This piece sits in the rear end of a sliding handle tube, and guides both the tube and its lock. Datum: the tube's axis and rear end; mm.

The tube is a flat oval, 82 x 28, wall 1.6. A track sunk in its top leaves the inside free from 12.4 below the axis to 6.4 above. It slides in a fixed tube with an 86 x 32 oval bore; towing presses this end downward with up to 800 N.

A bolt, 8 across with a head 14 across and 7 high, stands 20 ahead of the end and rises 4 to unlock. Its spring, 10 across, starts 7.7 below the axis and must be 11.9 long at rest. A release rod, 17 x 2, lies on the tube's floor; its raised part tops out 4.4 below the axis. It ends 4 ahead of the tube's end and must stop after moving back 4.

A 4.8 tapping screw enters from the track, 61.5 ahead of the end. Mud, no grease; 50,000 a year.

Everything here slides dry, so I mould it in acetal.

Behind the tube's end stand two plates, 85.4 x 31.4 mm, with 0.3 mm of play all round in the fixed tube. Their edges are 2.6 mm wide. If one plate takes all 800 N on its 54 mm flat, it sees 5.7 MPa. A 2.4 mm web joins them.

Ahead of them a trough, open below, fills the height inside the tube. It guides the rod with 0.4 mm a side between 2.4 mm walls. Its closed end is level with the tube's end, and stops the rod after its 4 mm.

The trough's roof is 4.2 mm above the axis, which gives the spring its 11.9 mm. A bore, 14.3 mm at its mouth and narrowing to 14.15 mm for draft, guides the bolt's head. The collar round it ends 4.1 mm below the axis, so the rod's raised part passes with 0.3 mm to spare. A 9 mm boss with a 3.9 mm hole takes the screw.

The model, in CadQuery:

```python
"""Lock housing. It guides bolt and rod in the inner tube; two plates behind the tube glide in the outer one.

The tube's axis is z = 0. y runs rearward, and the tube's rear end is at y = 260.
"""

from math import radians, tan
import cadquery as cq

DRAFT = tan(radians(1))
TUBE_W = 90
TUBE_H = 36
TUBE_WALL = 2
TUBE_GAP = 2
INNER_WALL = 1.6
GLIDE_PLAY = 0.3
OUTER_Y = (-246, 274)
INNER_Y = (-269, 260)
PULL = 400
TRACK_Z = 8
INNER_H = TUBE_H - 2 * (TUBE_WALL + TUBE_GAP)
GLIDE_STOP = OUTER_Y[0] + 40
TAP_HEAD = 9.1
TAP_CORE = 3.9
STOP_Y = GLIDE_STOP + PULL + TAP_HEAD / 2
LOCK_Y = 240
LOCK_HEAD = (14, 7)
LOCK_ROOF = 4.2
ROD_W = 17
ROD_T = 2
ROD_Z = INNER_WALL - INNER_H / 2
RAMP_RISE = 6


def stack(half, y0, y1, low, high, d):
    """A block from low to high, 2 * half wide; its sides move in by d toward the top."""
    return (
        cq.Workplane("XY", origin=(0, (y0 + y1) / 2, low))
        .rect(2 * half, y1 - y0)
        .workplane(offset=high - low)
        .rect(2 * (half - d), y1 - y0 - 2 * d)
        .loft(ruled=True)
    )


def peg(y, d, low, high, slope):
    """A round upright pin, d across at low."""
    r = d / 2
    return cq.Workplane(obj=cq.Solid.makeCone(r, r + slope * (high - low), high - low, cq.Vector(0, y, low)))


y0, y1, top, half = STOP_Y - 9, INNER_Y[1], TRACK_Z - INNER_WALL, ROD_W / 2 + 0.4
high = TUBE_H / 2 - TUBE_WALL - GLIDE_PLAY

# web between the two glide plates
body = cq.Workplane("XY", origin=(0, y1 + 6, 0)).box(76, 8, 2.4)
for y in (y1 + 1.5, y1 + 10.5):
    plate = (
        cq.Workplane("YZ")
        .polyline([(y - 1.5, 0), (y - 1.3, -high), (y + 1.3, -high), (y + 1.5, 0), (y + 1.3, high), (y - 1.3, high)])
        .close()
        .extrude(50, both=True)
    )
    body = body.union(plate)

# the plates take the tubes' shape
oval = cq.Workplane("XZ", origin=(0, y1, 0)).slot2D(TUBE_W - TUBE_H + 2 * high, 2 * high).extrude(-12)
body = body.intersect(oval)

# guide for bolt and rod
body = body.union(stack(half + 2.4, y0, y1 + 2, ROD_Z + 0.2, top, 0.2))
body = body.cut(stack(half, y0 - 2, y1 + 0.05, ROD_Z, LOCK_ROOF, 0.2))

# bosses and their bores
body = body.union(peg(LOCK_Y, LOCK_HEAD[0] + 5, ROD_Z + RAMP_RISE + ROD_T + 0.3, top - 1, DRAFT))
body = body.union(peg(STOP_Y, 9, -3, top - 1, DRAFT))
body = body.cut(peg(LOCK_Y, LOCK_HEAD[0] + 0.5, ROD_Z, LOCK_ROOF, -0.6 * DRAFT))
body = body.cut(cq.Workplane("XY", origin=(0, STOP_Y, -3)).circle(TAP_CORE / 2).extrude(top + 3))

result = body
```
